Inside each hollow leg of a toy robot, behind the hip and ankle pins, runs a link that keeps the foot level. It also works a rocker that makes the legs swing in opposite directions. Datum: the upper shaft's axis at the robot's middle; x outward, z up, in mm.

- Upper shaft: 4 in diameter, free from x = 8 to 30.
- Foot pin: 3 in diameter, 76 below, in a gap from x = 26.0 to 30.4.
- Rocker: a horizontal plate 2.6 thick at z = 10.5, with a slot 4.1 wide running along x, centred near x = 10.6. It turns about a vertical axis.
- From 5 below the shaft on down, stay within 3.5 forward or back of the line between the pivots.
- Swing: 10 degrees each way.
- Loads: 69 N along the link. If both legs are forced the same way, the rocker locks and the foot end is pushed 13 forward or back; nothing may break.
- One piece for both sides, 400,000 a year.

The forced case picks the material. With the hub locked, the blade is a spring about 72 mm long. At 4.8 mm deep and 13.2 mm of movement, its strain is 1.5 x 4.8 x 13.2 / 72² = 1.8%. Acetal comes back from that, and it also runs well on steel pins.

The link does not yet meet the forced case, because the leg lacks the room. That case asks for two things:

- The hub holds the blade's first 4 mm straight, and the bent blade bows most 32 mm below the shaft. There the line between the pivots has moved 13.2 x 32 / 76 = 5.6 mm, but the blade, 0.39 of the way down its 72 mm, only 13.2 x (3 x 0.39² - 0.39³) / 2 = 2.6 mm. So it bows 3.0 mm off that line. Its face then stands 2.4 + 3.0 = 5.4 mm from the line, 1.9 mm more than allowed. Stopped by the leg's wall, it could bend more than twice as sharply at the hub. A thinner blade bows just as far, so only about 1 mm of depth would fit, too limp to work the rocker. The leg's designer is therefore asked for 5.6 mm forward and back, from 6 to 65 mm below the shaft. Until the leg has that room, the 1.8% does not hold and the forced case is not met.
- The blade bends most where it leaves the hub, and acetal cracks first in sharp inner corners. So the blade has a round head, 9 mm across, over the hub's end, and runs into it with a radius of 1.5 mm. The rounding ends 4.6 mm below the shaft, so it keeps within the limits. The corner between the blade's inner face and the 8 mm hub stays sharp, but the head is wider there than the blade, which cuts the bending stress at that corner to about half.

The pull of 69 N is easy: the blade is 4 x 4.8 mm, so 3.6 MPa. Beside the foot pin the 6.4 mm eye leaves 13 mm², or about 5 MPa.

The blade sits at x = 26.2 to 30.2, with 0.2 mm free on each side in the foot. An 8 mm hub runs from there in to x = 8.2, so a long bore keeps the link from leaning on its shaft.

A lever rises from the hub at x = 10.6. It swings while the rocker turns flat, so it ends in a 4 mm ball that fits the slot at every angle. The lever tapers from a broad oval root to a 3 mm neck.

The model, in FreeCAD:

```python
"""Leg link. The rear bar of the parallelogram; x is measured from the robot's middle, and the lever works the rocker.
When both legs are forced the same way, the blade springs until the hips' stops take the load."""

import math

import FreeCAD as App
import Part
from FreeCAD import Vector

PLAY, PIVOT_PLAY = 0.2, 0.1  # beside and between mouldings, and of a pivot in its hole
LEAD_IN = 0.3
LINK_L = 76
LINK_X, LINK_W, LINK_HUB_D, LINK_EYE_D = (26.2, 30.2), 4.8, 8, 6.4  # the blade's two faces from the robot's middle
LINK_HEAD_D, LINK_ROOT_R = 9, 1.5  # the blade's round head over the hub's end, and the radius between blade and head
LINK_PIN = (3, 12)
CARRIER_HUB = 8
LINK_SHAFT = (4, 60)
LEVER_X, LEVER_L, LEVER_BALL, LEVER_ROOT, LEVER_NECK = 10.6, 10.5, 4, (4.2, 6), 3


def bore(z, d, mouth, end):
    """A hole from its mouth, where it has a lead-in, to end."""
    r, inside = d / 2, mouth + LEAD_IN
    along = Vector(1, 0, 0)
    lead_in = Part.makeCone(r + LEAD_IN, r, LEAD_IN, Vector(mouth, 0, z), along)
    return lead_in.fuse(Part.makeCylinder(r, end - inside, Vector(inside, 0, z), along))


def link_cores():
    """The bore of the hub, and the eye."""
    return [bore(0, LINK_SHAFT[0] + PIVOT_PLAY, CARRIER_HUB + PLAY, LINK_X[1]), bore(-LINK_L, LINK_PIN[0] + PIVOT_PLAY, *LINK_X)]


def blade_outline(x):
    """The blade with its round head and eye, in the plane at x."""
    w, head_r, eye_r = LINK_W / 2, LINK_HEAD_D / 2, LINK_EYE_D / 2
    # centre of the radius between blade and head
    cy = w + LINK_ROOT_R
    cz = -math.sqrt((head_r + LINK_ROOT_R) ** 2 - cy ** 2)
    half = math.atan2(-cz, cy) / 2
    scale = head_r / (head_r + LINK_ROOT_R)
    eye_z = -LINK_L + math.sqrt(eye_r ** 2 - w ** 2)

    def side(sign):
        return [
            Vector(x, sign * cy * scale, cz * scale),
            Vector(x, sign * (cy - LINK_ROOT_R * math.cos(half)), cz + LINK_ROOT_R * math.sin(half)),
            Vector(x, sign * w, cz),
            Vector(x, sign * w, eye_z),
        ]

    head_a, mid_a, root_a, eye_a = side(1)
    head_b, mid_b, root_b, eye_b = side(-1)
    curves = [
        Part.Arc(head_a, Vector(x, 0, head_r), head_b),
        Part.Arc(head_b, mid_b, root_b),  # no sharp corner where the blade bends most
        Part.LineSegment(root_b, eye_b),
        Part.Arc(eye_b, Vector(x, 0, -LINK_L - eye_r), eye_a),
        Part.LineSegment(eye_a, root_a),
        Part.Arc(root_a, mid_a, head_a),
    ]
    return Part.Wire([c.toShape() for c in curves])


(x0, x1), r = LINK_X, LINK_HUB_D / 2
hub = Part.makeCylinder(r, x1 - CARRIER_HUB - PLAY, Vector(x1, 0, 0), Vector(-1, 0, 0))
blade = Part.Face(blade_outline(x0)).extrude(Vector(x1 - x0, 0, 0))

root = Part.Ellipse(
    Vector(LEVER_X, LEVER_ROOT[1] / 2, 2),
    Vector(LEVER_X - LEVER_ROOT[0] / 2, 0, 2),
    Vector(LEVER_X, 0, 2),
)
neck = Part.Circle(Vector(LEVER_X, 0, LEVER_L - 1), Vector(0, 0, 1), LEVER_NECK / 2)
lever = Part.makeLoft([Part.Wire(root.toShape()), Part.Wire(neck.toShape())], True)
ball = Part.makeSphere(LEVER_BALL / 2, Vector(LEVER_X, 0, LEVER_L))

part = hub.multiFuse([blade, lever, ball]).removeSplitter()
for core in link_cores():
    part = part.cut(core)

result = part.removeSplitter()
Part.show(result)
```
